This is the output of a steering servo: driven with 0.8 N m at stall, it turns 90° each way and carries an arm pulled sideways by 119 N. Heights start at the lower bearing's underside: that bearing, 5×9×2.5 mm, has its inner ring on a fixed post; a 6×10×2.5 mm bearing sits in the case at 6.6, with a 6×0.7 mm seal ring up to 9.9; the arm needs a 23-tooth, 5.8 mm spline from 10.7 to 14 and an M2.6×6 screw. A 13-tooth hardened pinion, module 0.4, 20°, shifted out 0.5 module, lies at 10.4 mm centres from 1.6 to 4.5, and its wheel passes 3.47 mm from the axis from 4.5 to 6.2; the case wall is 8.25 mm away, a sprung potentiometer blade 1.6 mm thick rises to 4.5, and case ribs above 4.5, from 5 mm out on each side and with their faces 1.6 mm behind the axis, must stop it at 95°. Yearly need: 20,000.

Gear, shaft, spline and stop in one piece leave no joint to work loose under 0.8 N m. A lathe can't form the spline, lug and slot, so the blank is metal injection moulded in 16MnCr5, then tapped, hobbed, case-hardened and ground.

The centres give 39 teeth. At 16 mm across, the wheel clears the case wall by about 0.2 mm. Its teeth carry 0.8 N m / 7.8 mm = 103 N on a 2.5 mm face, against a hard pinion, hence the hardening.

The lower bearing is pressed into a recess from below and overlaps the teeth by 0.9 mm, which saves height. Above the teeth the neck is 6.6 mm, to pass the neighbouring wheel. The journal is ground to 5.994 mm for bearing and seal, and ends in a 20° cone that leads both on.

A lug of 7 mm radius has sides tapered by 5°, so it lands flat on the ribs. The slot is 1.52 mm wide: the blade springs into it without play, yet can slide.

CAD program (CadQuery, mm):

```python
"""Output gear. Heights count from the servo's underside; the lower bearing's underside lies at 16.6."""

import math
import cadquery as cq

DECK_Z = 15.2
BOSS_Z = 27
LEAD_IN = 0.3
GLAND_H = 0.8
PRESSURE_ANGLE = 20
MODULE, TEETH, SHIFT, BACKLASH = 0.4, 39, -0.5, 0.03
TIP_D = MODULE * (TEETH + 2 + 2 * SHIFT)
ROOT_D = MODULE * (TEETH - 2.5 + 2 * SHIFT)

OVERTRAVEL = 5
END_PLAY, FLOAT = 0.05, 0.1  # axial room under each gear, and over each stack
GEAR_GAP, CLEAR = 0.4, 0.3  # between wheels that overlap; between what turns and the case
WELL_DEPTH, THRUST_H = 0.4, 0.15  # the train's first wheel lies in a well in the case, on a pad
WHEEL_1_W, WHEEL_2_W, WHEEL_3_W, OUTPUT_W = 1.2, 1.2, 1.7, 2.5
WELL_Z = DECK_Z - WELL_DEPTH
WHEEL_1_Z = WELL_Z + THRUST_H + END_PLAY
WHEEL_2_Z = WHEEL_1_Z + WHEEL_1_W + GEAR_GAP
OUTPUT_Z = WHEEL_2_Z + WHEEL_2_W + GEAR_GAP
WHEEL_3_Z = OUTPUT_Z + OUTPUT_W + GEAR_GAP
STACK_Z = WHEEL_3_Z + WHEEL_3_W  # top of the neighbouring wheel
SEAT_Z = STACK_Z + FLOAT  # where the case holds that wheel down
UPPER_Z = SEAT_Z + CLEAR  # underside of the upper bearing
BEARING_GRIP, BEARING_SLIP = 0.006, 0.006  # both outer rings are pressed in, both inner rings are a push fit
EDGE = 0.1
LUG_R, LUG_H = 7, 2  # stop lug on the output gear
STOP_X = 1.6
UPPER_BORE, UPPER_W = 6, 2.5  # MR106
LOWER_OUTSIDE, LOWER_W = 9, 2.5  # MR95
LOWER_Z = WHEEL_2_Z
HUB_D, NECK_D, RELIEF_D, RELIEF_H = 10.6, 6.6, 8.1, 0.2
UPPER_FLOOR_Z = UPPER_Z + UPPER_W
NECK_Z = UPPER_Z - FLOAT
JOURNAL_D, JOURNAL_Z = UPPER_BORE - BEARING_SLIP, UPPER_FLOOR_Z + GLAND_H + 0.2  # it runs on past the shaft ring
JOURNAL_LEAD, JOURNAL_ANGLE = 0.4, 20  # cone that leads the ring and the bearing on
SPLINE_TEETH, SPLINE_D, SPLINE_ROOT, SPLINE_L = 23, 5.8, 5.2, 3.6
SPLINE_LEAD = 0.4
SHAFT_TOP_Z = BOSS_Z + SPLINE_L
THREAD_D, THREAD_PITCH, THREAD_DEPTH, DRILL_DEPTH = 2.6, 0.45, 5.6, 8  # M2.6
TAP_DRILL = THREAD_D - THREAD_PITCH
SLOT_L, SLOT_W, SLOT_DEPTH = 4.4, 1.52, 2  # the potentiometer's split blade springs into it: no play, yet free to slide


def level(z):
    return cq.Workplane("XY", origin=(0, 0, z))


def polar(radius, angle):
    return radius * math.cos(angle), radius * math.sin(angle)


def teeth(z):
    """Outline of an involute gear with a tooth on +x."""
    pressure = math.radians(PRESSURE_ANGLE)
    pitch = MODULE * TEETH / 2
    base, root, tip = pitch * math.cos(pressure), ROOT_D / 2, TIP_D / 2
    thick = MODULE * (math.pi / 2 + 2 * SHIFT * math.tan(pressure)) - BACKLASH

    def half(radius):
        roll = math.acos(min(base / radius, 1))
        return thick / (2 * pitch) + math.tan(pressure) - pressure - math.tan(roll) + roll

    radii = [root + (tip - root) * k / 4 for k in range(5)]
    step = 2 * math.pi / TEETH
    outline = level(z)
    for k in range(TEETH):
        turn = k * step
        outline = (
            outline.spline([polar(r, turn - half(r)) for r in radii])
            .threePointArc(polar(tip, turn), polar(tip, turn + half(tip)))
            .spline([polar(r, turn + half(r)) for r in reversed(radii)])
            .threePointArc(polar(root, turn + step / 2), polar(root, turn + step - half(root)))
        )
    return outline.close()


def serration():
    """Corners of the output spline, with a tooth on +x."""
    step, tip, root = 2 * math.pi / SPLINE_TEETH, SPLINE_D / 2, SPLINE_ROOT / 2
    return [polar(radius, (k + share) * step) for k in range(SPLINE_TEETH) for radius, share in ((root, -0.38), (tip, -0.1), (tip, 0.1), (root, 0.38))]


def tooth_lead(diameter, z, size):
    """Cutter for the chamfer on the upper ends of teeth at height z."""
    corner = diameter / 2 + EDGE
    return (
        cq.Workplane("XZ")
        .polyline([(corner, z), (corner - size - EDGE, z), (corner, z - size - EDGE)])
        .close()
        .revolve(360, (0, 0, 0), (0, 1, 0))
    )


# stop lug, tapered so that it lands flat on its stops
taper = math.radians(OVERTRAVEL)
lug = (
    level(OUTPUT_Z + OUTPUT_W)
    .polyline([(0, -STOP_X / math.cos(taper)), (STOP_X / math.sin(taper), 0), (0, STOP_X / math.cos(taper))])
    .close()
    .extrude(LUG_H)
    .intersect(level(OUTPUT_Z + OUTPUT_W).circle(LUG_R).extrude(LUG_H))
)

gear = (
    level(LOWER_Z).circle(HUB_D / 2).extrude(OUTPUT_Z - LOWER_Z)
    .union(teeth(OUTPUT_Z).extrude(OUTPUT_W))
    .union(level(OUTPUT_Z + OUTPUT_W).circle(NECK_D / 2).extrude(NECK_Z - OUTPUT_Z - OUTPUT_W))
    .union(lug)
    .union(level(NECK_Z).circle(JOURNAL_D / 2).extrude(JOURNAL_Z - NECK_Z))
    .union(level(JOURNAL_Z).circle(JOURNAL_D / 2).extrude(JOURNAL_LEAD, taper=JOURNAL_ANGLE))
    .union(level(JOURNAL_Z).polyline(serration()).close().extrude(SHAFT_TOP_Z - JOURNAL_Z))
    .cut(tooth_lead(SPLINE_D, SHAFT_TOP_Z, SPLINE_LEAD))
)

# seat of the lower bearing
gear = (
    gear.cut(level(LOWER_Z).circle((LOWER_OUTSIDE - BEARING_GRIP) / 2).extrude(LOWER_W))
    .cut(level(LOWER_Z + LOWER_W).circle(RELIEF_D / 2).extrude(RELIEF_H))
    .faces("<Z")
    .edges(cq.selectors.RadiusNthSelector(0))
    .chamfer(LEAD_IN)
)

# slot for the potentiometer
slot_z = LOWER_Z + LOWER_W + RELIEF_H
reach = SLOT_L / 2 + EDGE
mouth = cq.selectors.BoxSelector((-reach, -reach, slot_z - EDGE), (reach, reach, slot_z + EDGE), boundingbox=True)
gear = (
    gear.cut(level(slot_z).slot2D(SLOT_L, SLOT_W).extrude(SLOT_DEPTH))
    .edges(mouth)
    .chamfer(LEAD_IN)
)

# screw thread in the shaft
result = (
    gear.cut(level(SHAFT_TOP_Z).circle(THREAD_D / 2).extrude(-THREAD_DEPTH))
    .cut(level(SHAFT_TOP_Z).circle(TAP_DRILL / 2).extrude(-DRILL_DEPTH))
)
```
